- Closes the open back of a prosthetic hand's palm and keeps two actuators in their pockets.
- Datum: x across the palm, z up from the heel's lower edge, y = 0 at the palm's flat joint face, outward positive.
- Palm edge at the joint: right side x 30 at the heel to 40 at the top; left side −16 to −22 up to z 31, then −39. The top is an arch at z 81 to 91, with three round knuckle posts standing in it near x −11.5, 8.5 and 30; a fourth, near x −33, stops short of the joint. The heel's left corner is cut away to x −7 below z 4.
- The surrounding shell ends at y 3.
- Actuator backs: y −2.5, 15 wide, 33.3 long; upper ends near x −21, z 75 and x 18, z 72; the first leans 15.5°.
- M3 threads at (−33, 57.5), (31.5, 61.5), (−13, 15.5), (29.8, 19.5).
- A flat cable, 11 × 0.3, leaves over the heel at x 11 and must be gripped by a 2 mm rubber pad.
- A thumb screw behind the cover, its head seated at (−35.4, −13.9, 47.7), needs a driver; its axis slants 15° toward +x on the way out, and passes the cover near x −31.
- Ten a year.

The outline follows the palm's edge, with its arch and post cut-outs. Powder printing in PA12 gives that directly; at ten a year a mould wouldn't pay. A round cut-out for the post near x 30 would reach 3.1 mm into the 3 mm plate, and its rims would thin to nothing; so that cut-out is open straight through, 14 mm wide, which leaves rims of at least 1.4 mm beside it.

The plate is 3 mm thick, which brings it flush with the shell and is enough to sink countersunk M3 heads. The heel's outer edges are rounded to 1.2 mm, where the hand isn't framed by the shell.

Two pads, 8 mm wide, reach 2.1 mm inward and end 0.4 mm short of the actuators. They stop a case from lifting without pressing on it, so printing scatter can't bend it.

At the heel a recess 13 mm wide and 1.9 mm deep takes the cable and its rubber pad. Together they are 2.3 mm thick, so closing the cover squeezes the rubber by 0.4 mm. Only 1.1 mm of cover is left there, and the 1.2 mm rounding of the heel's lower edge takes all of its end, starting 0.1 mm inside the recess. Where the rubber begins, 0.35 mm up, the wall is already √(1.2² − 0.85²) − 0.1 = 0.75 mm thick, so the rounding can stay.

A slanted 4.8 mm hole leads a driver to the thumb's screw, so the thumb comes off with the cover on.

The part in CadQuery (millimetres):

```python
"""Back cover. Its pads keep the actuators from lifting out of their pockets; it grips the flat cable where that leaves the heel.
Here the heel's lower edge is at z = 56.5, and the palm's joint face at y = 13"""

import math
import cadquery as cq

GAP = 0.3
CLEAR_D = {2: 2.2, 2.2: 2.6, 2.5: 2.9, 3: 3.4}
HEAD_WAY = 4.8
SINK_D = 6.72
FINGERS = {"index": ((-33.7, 1, 155), 10, -3.5), "middle": ((-11.2, 3.5, 158.5), 5, 1.5),
           "ring": ((10.2, 3.3, 155.6), 4, 8), "little": ((32.8, 5, 151), -4, 14.5)}
POST_H = 12
POST_ROWS = [(-13, 8.7, 9.8, 10, 2.7), (-9.5, 9.1, 10.2, 10.6, 2.8), (-6, 8.8, 8.8, 10.9, 2.7), (-2.5, 8.2, 7.2, 11, 2.35), (1, 7.6, 6, 11, 2.1)]
CASE_BACK = 16
CASE_TOP = 3.2
CASE_L = 36.5
ROD_Y = -5.5
ACTUATOR_AT = [(-21.8, 135, -15.5), (18, 132, 2)]  # x, z, lean
ACTUATORS = [cq.Location((x, ROD_Y, z), (0, 1, 0), lean) for x, z, lean in ACTUATOR_AT]
PALM_FRONT = -15
PALM_BACK = 13
COVER_T = 3
HEEL_Z = 56.5
BAY_Z = 88
FLARE_RIGHT, FLARE_LEFT = 11, 6             # the sides open toward the back, degrees
HEEL_ROWS = [(HEEL_Z, -15.5, 24.7, 9), (67, -16.3, 27.9, 9), (78, -19.3, 30.4, 7.5), (BAY_Z, -22.5, 31.3, 5)]
PALM_ROWS = [(BAY_Z, -36.3, 31.3, 5), (100, -36.3, 32.5, 4), (112, -36.3, 33.7, 3), (126, -36.3, 34.3, 3), (140, -36.3, 34.5, 3), (154, -36.3, 34.5, 3)]
DECK_ARCH = [(-50, 142.6), (-33, 144.3), (-11, 147.6), (10, 145.2), (30, 140.6), (48, 135.4)]
RELIEF_WALL, RELIEF_ROOF = [(-16, -7), (-3.5, 20)], [(21, 57.5), (-8, 69.4)]  # behind the thumb bracket: x, y and y, z
LONG_SCREWS = [(-33, 114), (31.5, 118)]
SHORT_SCREWS = [(-13, 72), (29.8, 76)]
COVER_R = 1.2
LITTLE_W = 14                               # the opening for the little finger's post
BOARD_AT = (11, 7.2, 75)
BASE_AT = (-39.5, -6.5)
COLLAR_Z = 61
WAIST = (40, 44.3)
KEEPER = cq.Location((*BASE_AT, COLLAR_Z + WAIST[1] - 1.1), (0, 0, 1), -15) * cq.Location((2.5, 6.5, 0))
WRIST_Z = 48
RIBBON_W = 11
RIBBON_T = 0.3
GRIP_W, GRIP_T, GRIP_SQUEEZE, GRIP_Z = 3.5, 2, 0.4, 58.6  # rubber pad on the cable: its height, thickness and squeeze, and the z of its middle
GRIP_ROOM = RIBBON_T + GRIP_T - GRIP_SQUEEZE


def polar(r, angle):
    return r * math.cos(math.radians(angle)), r * math.sin(math.radians(angle))


def tan(angle):
    return math.tan(math.radians(angle))


def outline(z, points):
    """A polygon; a third number rounds that corner."""
    corners = [cq.Vector(p[0], p[1], z) for p in points]
    face = cq.Face.makeFromWires(cq.Wire.makePolygon(corners, close=True))
    for corner, p in zip(corners, points):
        if len(p) > 2:
            nearest = min(face.Vertices(), key=lambda v: (v.Center() - corner).Length)
            face = face.fillet2D(p[2], [nearest])
    return face.outerWire()


def block(xs, ys, zs):
    return (cq.Workplane("XY")
            .box(*(abs(b - a) for a, b in (xs, ys, zs)))
            .translate((sum(xs) / 2, sum(ys) / 2, sum(zs) / 2)))


def oval(z, half, front, back, full=2.35):
    """A limb's section: half its width, its depth toward the palm and toward the back."""
    bend = lambda v: math.copysign(abs(v) ** (2 / full), v)
    turns = [polar(1, 15 + 30 * k) for k in range(12)]
    points = [(half * bend(s), (back - front) / 2 + (back + front) / 2 * bend(c)) for c, s in turns]
    return cq.Workplane("XY", origin=(0, 0, z)).spline(points, periodic=True).close()


KNUCKLES = [cq.Location(at, (0, 0, 1), turn) * cq.Location((0, 0, 0), (0, 1, 0), fan) for at, turn, fan in FINGERS.values()]


def palm_body(rows, back=PALM_BACK, flare=FLARE_LEFT):
    """A smooth body through the rows."""
    side = lambda x, angle, y: (x + (y - PALM_FRONT) * tan(angle), y)
    sections = [outline(z, [(*side(left, -flare, PALM_FRONT), 3), (*side(right, FLARE_RIGHT, PALM_FRONT), r),
                            side(right, FLARE_RIGHT, back), side(left, -flare, back)]) for z, left, right, r in rows]
    return cq.Workplane(obj=cq.Solid.makeLoft(sections))


def under(arch):
    """All that lies under an arch across the palm."""
    return (cq.Workplane("XZ")
            .spline(arch)
            .lineTo(arch[-1][0], 0)
            .lineTo(arch[0][0], 0)
            .close()
            .extrude(30, both=True))


def seat_room():
    """A knuckle post's seat."""
    return oval(-POST_H, *(size + GAP for size in POST_ROWS[1][1:4]), POST_ROWS[1][4]).extrude(POST_H)


def heel_relief():
    """The heel's back corner is cut away behind the thumb bracket."""
    wall = (cq.Workplane("XY", origin=(0, 0, HEEL_Z))
            .polyline([(-30, RELIEF_WALL[0][1]), *RELIEF_WALL, (-30, RELIEF_WALL[1][1])])
            .close()
            .extrude(BAY_Z - HEEL_Z))
    roof = (cq.Workplane("YZ", origin=(-31, 0, 0))
            .polyline([*((y, WRIST_Z) for y, _ in RELIEF_ROOF[::-1]), *RELIEF_ROOF])
            .close()
            .extrude(36))
    return wall.intersect(roof)


def palm_skin(back):
    skin = (palm_body(PALM_ROWS, back=back)
            .intersect(under(DECK_ARCH))
            .union(palm_body(HEEL_ROWS, back=back, flare=0))
            .cut(heel_relief()))
    seat = seat_room().val()
    for knuckle in KNUCKLES:
        skin = skin.cut(cq.Workplane(obj=seat.moved(knuckle)))
    return skin


back = PALM_BACK + COVER_T
cover = (palm_skin(back)
         .faces(">Y")
         .edges()
         .filter(lambda e: e.BoundingBox().zmax < BAY_Z + GAP)
         .fillet(COVER_R))
cover = cover.intersect(block((-80, 80), (PALM_BACK, back + 10), (0, 200)))

# this post's seat is deeper than the plate, so it is open straight through
opening = block((-LITTLE_W / 2, LITTLE_W / 2), (0, back), (-POST_H, 0))
cover = cover.cut(cq.Workplane(obj=opening.val().moved(KNUCKLES[3])))

pad = block((-4, 4), (CASE_BACK + 0.4, PALM_BACK + 1 - ROD_Y), (-CASE_L + 6, -CASE_TOP - 5))
for place in ACTUATORS:
    cover = cover.union(cq.Workplane(obj=pad.val().moved(place)))

cover = (cover
         .copyWorkplane(cq.Workplane("ZX", origin=(0, back, 0)))
         .pushPoints([(z, x) for x, z in LONG_SCREWS + SHORT_SCREWS])
         .cskHole(CLEAR_D[3], SINK_D, 90, COVER_T))

x, half = BOARD_AT[0], RIBBON_W / 2 + 1
cover = cover.cut(block((x - half, x + half), (PALM_BACK, PALM_BACK + GRIP_ROOM), (HEEL_Z, GRIP_Z + GRIP_W)))

head_way = cq.Workplane("XZ").circle(HEAD_WAY / 2).extrude(-25)
cover = cover.cut(cq.Workplane(obj=head_way.val().moved(KEEPER)))

result = cover
```
